- Joins the front ends of the two chassis rails of a 180 kg tracked mower and carries the two front posts of its tube guard.
- Datum: the machine's middle, at the rails' mid-height.
- Rails: tubes 30 wide and 50 high, centred 330 to each side, ending square against this part's back.
- Posts: 30 mm square tubes, centred 375 to each side, with their feet 25 above the datum. They are closed at the top; neither gas nor water may stay trapped in them.
- Behind this part, between the rails: the engine's fuel tank, 55 away at the lowest cutting height.
- Loads: each post pulls up with 450 N when the machine is craned. The part also meets trees and tall stumps, at up to 4 km/h.
- Outdoors, wet, often muddy.
- 300 a year.

The part is a straight beam between two rails, so I saw it from 30 × 50 × 3 mm S235 tube. The 50 mm height covers the rail ends completely and puts the top face 25 above the datum, where the posts stand. At 780 long, its ends are flush with the posts' outer faces (375 + 15).

Craning hardly loads it: 450 N × 45 mm is 20 N m, or about 4 MPa. Collisions decide the wall. Struck midway between the rails, it yields at 235 × 3,950 × 4 / 660 = 5.6 kN; a 2 mm wall would yield at 4.1 kN. Neither stays straight in a full-speed hit: 180 kg at 4 km/h (1.11 m/s) carry 111 J, and the 3 mm tube springs back from only 5.6 kN × 2.7 mm / 2 = 8 J. The other 103 J bend it for good, by some 103 / 5.6 = 18 mm. That stays clear of the fuel tank, 55 mm behind, but a bent member must be replaced before the next hit.

A 6 mm hole goes through top and bottom walls under each post. It lets hot gas out of the post during welding and drains the tube afterwards. The ends stay open for separate caps.

The model, in OpenSCAD:

```openscad
// Front member.

$fn = 96;

SIDES = [-1, 1];  // left, right
TUBE = 30;
// 30 x 50 tube of the chassis
RAIL_H = 50;
RAIL_WALL = 3;
RAIL_R = 4;
GUARD_X = 375;
VENT = 6;
CAP_X = GUARD_X + TUBE / 2;
eps = 0.1;

module rounded_rectangle(w, h, r) {
    offset(r = r)
        square([w - 2 * r, h - 2 * r], center = true);
}

module tube_section(w, h, wall, r) {
    difference() {
        rounded_rectangle(w, h, r);
        rounded_rectangle(w - 2 * wall, h - 2 * wall, r - wall);
    }
}

module member() {
    difference() {
        rotate([90, 0, 90])
            linear_extrude(height = 2 * CAP_X, center = true)
                tube_section(TUBE, RAIL_H, RAIL_WALL, RAIL_R);

        // vents the posts and drains the tube
        for (s = SIDES)
            translate([s * GUARD_X, 0, 0])
                cylinder(h = RAIL_H + 2 * eps, r = VENT / 2, center = true);
    }
}

member();
```
